On top of a robot's forearm, a small plate carries air and signal fittings over a window into the arm. The joint under it must be watertight.
1. The plate is 58 by 46 mm with 4 mm corner radii. It lies in a pocket 0.5 mm larger all round.
2. The window is 42 by 28 mm with 4.5 mm corners, on the same centre.
3. Four M3 screws cross the joint at (±25, ±19) mm from that centre, with x along the 58 mm side. Coolant can run down them.
4. When tight, the faces are 0.8 mm apart.
5. Users change fittings often, so the joint sees some rocking.
6. Protection is IP67 against coolant and oil. The need is 800 a year.

There is room for a wide seal here: the land between the plate's edge and the window is 8 mm at the ends and 9 mm along the sides. I use only 4 mm of it, for a band round the window, 50 by 36 mm outside with 8.5 mm corners.

The sheet is 1 mm soft NBR, 40 Shore A, which a 0.8 mm gap squeezes by a fifth. It resists oil.

With a band that filled the land, the screws couldn't close the joint to that gap. Between dry faces that grip it, so wide and thin a band needs about 6 MPa, or 8.5 kN over its 1420 mm²; four M3 screws in A2-70 give about 6 kN at their usual torque. The faces would stop near 0.86 mm, with only rubber to take the rocking. The 4 mm band has 580 mm² and needs only about 1 kN.

The other 5 kN or so clamps the plate on metal. A stainless ring, 3.2 mm bore, 6 mm outside and 0.8 mm thick, goes on each screw between the faces, to set the gap and bear the rocking. I ask the plate's designer to list these four rings with its screws. The band passes them with 1.2 mm to spare.

As the rings fix the gap, the sheet's thickness decides the squeeze. I ask for 1 ± 0.1 mm with its adhesive, which gives 11 to 27%. The adhesive back holds the band to the pocket's floor, flush with the window's edge, as no screw keeps it in place.

Coolant can follow the screws, so they must stay on the wet side. They stand outside the band, and its full 4 mm lies between them and the window.

Outline and window are cut together on a steel-rule die, from sheet that already has its adhesive. The part is symmetrical both ways, so it fits either way round. Its adhesive must face the floor, and only the fitter's eye sets it flush with the window: more than 1.2 mm off, it can get under a ring.

CAD program (CadQuery, mm):

```python
"""Port gasket."""

import cadquery as cq

GASKET = 1
PORT_WINDOW = (42, 28)
PORT_BAND = 4  # the width of the port gasket, which lies inside the spacer rings on the plate's screws


def oblong(length, width, radius):
    """A rectangular sheet with round corners."""
    return cq.Workplane("XY").rect(length, width).extrude(GASKET).edges("|Z").fillet(radius)


outside = oblong(*(size + 2 * PORT_BAND for size in PORT_WINDOW), 4.5 + PORT_BAND)
result = outside.cut(oblong(*PORT_WINDOW, 4.5))  # with an adhesive back
```
